Two of these plates, 39 mm apart, form the fixed end of a parallel linkage that carries a sweeping robot's side brush. From the lower 10 mm pin's axis, the second pin lies 70 mm above it, and a post with an M6 thread that holds a relief spring lies 158 mm above it. The spring pulls forward and down with up to 85 N. Behind the pins, at 22 mm, stands a cross plate that ties the pair together; it reaches from 10 mm below the lower pin to 210 mm above. A frame tube passes 238 mm above the lower pin. When the brush hits a kerb, 42 N m twists the linkage about a vertical axis, which puts about 480 N fore and aft on each plate at each pin. Wet, gritty surroundings; 320 plates a year.

The kerb's force lies in the plane of the plate, where even thin steel is stiff. At 4.76 mm thick, 480 N on a 10 mm pin gives 480 / (10 × 4.76) = 10 MPa of bearing pressure.

I make it an upright strip of S235, about 44 mm wide and 230 mm high, laser cut. The straight rear edge is welded to the cross plate. The top ends level with that plate, 28 mm below the frame tube. About 15 mm of steel stays round the lower pin's hole, and the corner there is rounded.

The pin holes are drilled to 10.2 mm, which gives the pins a true, smooth bore. The spring post's hole is tapped M6. Every plate gets that thread, though only one of each pair uses it, so one part fits all four places.

The part in CadQuery (millimetres):

```python
"""Link fork. Drawn from the vehicle's datum: the lower pin's axis lies at y = 450, z = 242; -y is forward and +z is up."""

import cadquery as cq

T5 = 4.76
NOSE_BACK_Y = 155
TUBE = 38.1
CROSS_YS = (NOSE_BACK_Y, 430)
LINK_Y = 450
LINK_ZS = (242, 312)
SWING_ZS = (352, 452)
BRACE_Y = CROSS_YS[1] + TUBE + 4
ANCHORS = [(450, 400), (285, 236)]
PIN_D = 10
FRAME_PINS = [(LINK_Y, z) for z in LINK_ZS]

# Corners (y, z, radius)
corners = [
    (CROSS_YS[1] + 3, SWING_ZS[1], 4),
    (LINK_Y - 22, LINK_ZS[0] - 20, 16),
    (BRACE_Y, LINK_ZS[0] - 20, 8),
    (BRACE_Y, SWING_ZS[1], 0),
]

fork = cq.Workplane("YZ").polyline([(y, z) for y, z, _ in corners]).close().extrude(T5)
for y, z, radius in corners:
    if radius:
        fork = fork.edges(cq.selectors.NearestToPointSelector((T5 / 2, y, z))).fillet(radius)

pin_holes = cq.Workplane("YZ").pushPoints(FRAME_PINS).circle((PIN_D + 0.2) / 2).extrude(T5)
anchor_hole = cq.Workplane("YZ").pushPoints(ANCHORS[:1]).circle(6 / 2).extrude(T5)

result = fork.cut(pin_holes).cut(anchor_hole)
```
